The mast of a palletizing robot has two upright columns, and an arm climbs them on rails. This column also holds the lift's limit switches.

Datum: centre of the column's foot; x toward the arm, y away from the other column, z up.
- A rail 28 mm wide stands in front on a welded bar 55 mm wide. Its 27 M8 screws sit every 80 mm from z = 42 to 2,122, and their taps run out into the column.
- The head plate lies on top at z = 2,162. Plates at the back hold the column near z = 100 and z = 1,840.
- The arm loads it through two guide blocks 280 mm apart, with a couple of 1.8 kN m.
- Four M12 x 1 switches, 80 mm long, look toward the other column at x = 21, z = 368, 430, 1,890 and 1,952, with their faces 42 mm outside this column. Their leads leave at the back at z = 620.
- 120 a year, for dusty halls.

Bending toward the arm rules here, because every bit of it shows at the arm's far end. An S235 tube of 120 x 80 x 4 mm, with its 120 mm side in that direction, has a section modulus of about 50 cm³. The couple gives 1.8 kN m / 50 cm³ = 36 MPa. An 80 mm square tube would bend 2.6 times as much.

The 80 mm front has 64 mm of flat between its rounded corners, so the 55 mm bar and its weld seams lie beside the corners.

The tube is sawn to 2,162 mm. Behind the rail bar it has 27 holes of 11 mm, drilled before welding, so that the M8 taps run out freely.

The 4 mm wall is thick enough for the M12 x 1 threads. The switches' rear ends sit 38 mm inside the tube, and their leads run inside it to a 20 mm hole at the back. The head plate keeps falling dust out. An open foot, 112 x 72 mm wide, would let dust whirl up from the floor, so a push-in plastic cap for 120 x 80 x 4 mm tube closes it after painting. The foot's edge stays free of weld, so that the cap's rim lies flat on it.

CAD program (FreeCAD, mm):

```python
"""Sensor column."""

import FreeCAD as App
import Part
from FreeCAD import Vector

X, Y, Z = Vector(1, 0, 0), Vector(0, 1, 0), Vector(0, 0, 1)
LIFT_WORK = (-500, 1000)
TRIP = 2
LIFT_SLOW = 60
GUIDE_PITCH, GUIDE_SCREW, GUIDE_HEIGHT = 80, 8, 45
PAD_T = 12  # thickness under the rail
TAP_RELIEF = {6: 9, 8: 11}  # holes in the tube behind a pad, where the tap runs out
LEAD_HOLE = 20  # ways for sensor leads
TUBE_W, TUBE_H, TUBE_WALL, TUBE_R = 120, 80, 4, 8
COLUMN_FOOT = 60
MAST_TOP = 2222
TRAVEL_PLATE_X = PAD_T + GUIDE_HEIGHT
TRAVEL_PLATE_T = 12
MAST_BACK = TRAVEL_PLATE_X + TRAVEL_PLATE_T
LIFT_RAIL_L, LIFT_RAIL_Z = 2140, 1142
LIFT_SENSOR_X = 150
LIFT_CAM_Z = (930, 1010)
COLUMN_LEAD_Z = 680


def drill(shape, d, depth, way, points):
    return shape.cut([Part.makeCylinder(d / 2, depth, Vector(*p), way) for p in points])


def rounded_bar(w, h, r, length):
    bar = Part.makeBox(w, h, length, Vector(-w / 2, -h / 2, 0))
    corners = [e for e in bar.Edges if e.BoundBox.ZLength > length / 2]
    return bar.makeFillet(r, corners)


def rail_holes(pitch, length):
    count = int((length - 20) // pitch) + 1
    return [(k - (count - 1) / 2) * pitch for k in range(count)]


def switch_places(work, cam, past):
    """Where a cam's leading edges stand when its axis is so far past each end of its working range."""
    return [end + edge + side * past for end, edge, side in zip(work, cam, (-1, 1))]


LIFT_SENSOR_Z = switch_places(LIFT_WORK, LIFT_CAM_Z, TRIP) + switch_places(LIFT_WORK, LIFT_CAM_Z, -LIFT_SLOW)


def mast_column():
    length = MAST_TOP - COLUMN_FOOT
    outside = rounded_bar(TUBE_W, TUBE_H, TUBE_R, length)
    inside = rounded_bar(TUBE_W - 2 * TUBE_WALL, TUBE_H - 2 * TUBE_WALL, TUBE_R - TUBE_WALL, length)
    column = outside.cut(inside)
    return drill(column, TAP_RELIEF[GUIDE_SCREW], TUBE_WALL, -X, [(TUBE_W / 2, 0, LIFT_RAIL_Z + z - COLUMN_FOOT) for z in rail_holes(GUIDE_PITCH, LIFT_RAIL_L)])


def make_sensor_column():
    """A push-in plastic cap closes its foot after painting."""
    column = mast_column()
    column = drill(column, 12, TUBE_WALL, Y, [(LIFT_SENSOR_X - MAST_BACK - TUBE_W / 2, -TUBE_H / 2, z - COLUMN_FOOT) for z in LIFT_SENSOR_Z])  # M12 x 1
    return drill(column, LEAD_HOLE, TUBE_WALL, X, [(-TUBE_W / 2, 0, COLUMN_LEAD_Z - COLUMN_FOOT)])


result = make_sensor_column()
Part.show(result)
```
